- Purpose: passes torque between a steel shaft and a moulded acetal part, either a wiping disc or its gear.
- Shaft end: a square 4.6 mm across flats, its corners cut by a 6 mm circle, engaged for at least 8.3 mm.
- The acetal boss round the hub is 17 mm across and 8.5 mm high. Both end faces of the hub lie flush with it.
- On the disc, a screw clamps the hub between a 7.6 mm shaft collar and a 9 mm washer.
- Torque: 1 N m running, 2 N m peak, both ways.
- Water and cleaning agent reach the disc's end.
- It must slide on the shaft without fitting work.
- Four in each robot, 120,000 a year.

The shaft's small square would soon wear acetal, so a metal hub takes it and spreads the load. At 120,000 a year the shape is pressed from powder, ready to use, and stainless steel stands the water.

Outside, the hub is a hexagon 12 mm across flats and 5.5 mm high, with corners of R1 so that they don't cut into the plastic. The flats that are left reach 2.89 mm to each side of their middle, so at 2 N m they press on the acetal with 2,000 / (3 x 5.5 x 2.89²), about 15 MPa on average. Each end steps down to a round 9 mm wide and 1.5 mm long. Acetal flows over these shoulders and holds the hub lengthwise, and the mould has a plain circle to close on.

The square bore is 4.7 mm, so there is 0.1 mm of play for the scatter of pressing and milling. A lead-in at each end helps it onto the shaft.

The model, in FreeCAD:

```python
"""Hub."""

import math

import FreeCAD as App
import Part
from FreeCAD import Vector

SHAFT_D = 6
SHAFT_FLATS = 4.6
HUB_L = 8.5
HUB_END = (9, 1.5)
HUB_HEX = 12
HUB_PLAY = 0.1


def flatted_outline(z, play):
    """A circle with four flats, as a wire at height z."""
    r = (SHAFT_D + play) / 2
    flat = (SHAFT_FLATS + play) / 2
    half = math.sqrt(r**2 - flat**2)
    mid = r * math.sqrt(0.5)
    edges = []
    for c, s in ((1, 0), (0, 1), (-1, 0), (0, -1)):
        a, b, m, e = [
            Vector(x * c - y * s, x * s + y * c, z)
            for x, y in ((flat, -half), (flat, half), (mid, mid), (half, flat))
        ]
        edges.append(Part.LineSegment(a, b).toShape())
        edges.append(Part.Arc(b, m, e).toShape())
    return Part.Wire(edges)


def flatted_bore(z0, z1, play):
    """The disc shaft's square, with a lead-in at each end."""
    middle = Part.Face(flatted_outline(z0 + 0.3, play))
    bore = middle.extrude(Vector(0, 0, z1 - z0 - 0.6))
    lead_ins = []
    for z, way in ((z0 + 0.3, -1), (z1 - 0.3, 1)):
        outlines = [flatted_outline(z, play), flatted_outline(z + 0.3 * way, play + 0.6)]
        lead_ins.append(Part.makeLoft(outlines, True, True))
    return bore.multiFuse(lead_ins)


def hub_hexagon(z, height):
    r = HUB_HEX / 2 / math.cos(math.radians(30))
    points = [
        Vector(r * math.cos(math.radians(60 * i)), r * math.sin(math.radians(60 * i)), z)
        for i in range(6)
    ]
    hexagon = Part.Face(Part.makePolygon(points + points[:1])).extrude(Vector(0, 0, height))
    upright = [e for e in hexagon.Edges if e.BoundBox.ZLength > height / 2]
    return hexagon.makeFillet(1, upright)


def hub_room(z):
    """The outside of a hub that stands on z."""
    end_d, end = HUB_END
    room = Part.makeCylinder(end_d / 2, HUB_L, Vector(0, 0, z))
    return room.fuse(hub_hexagon(z + end, HUB_L - 2 * end)).removeSplitter()


hub = hub_room(0).cut(flatted_bore(0, HUB_L, HUB_PLAY))

result = hub
Part.show(result)
```
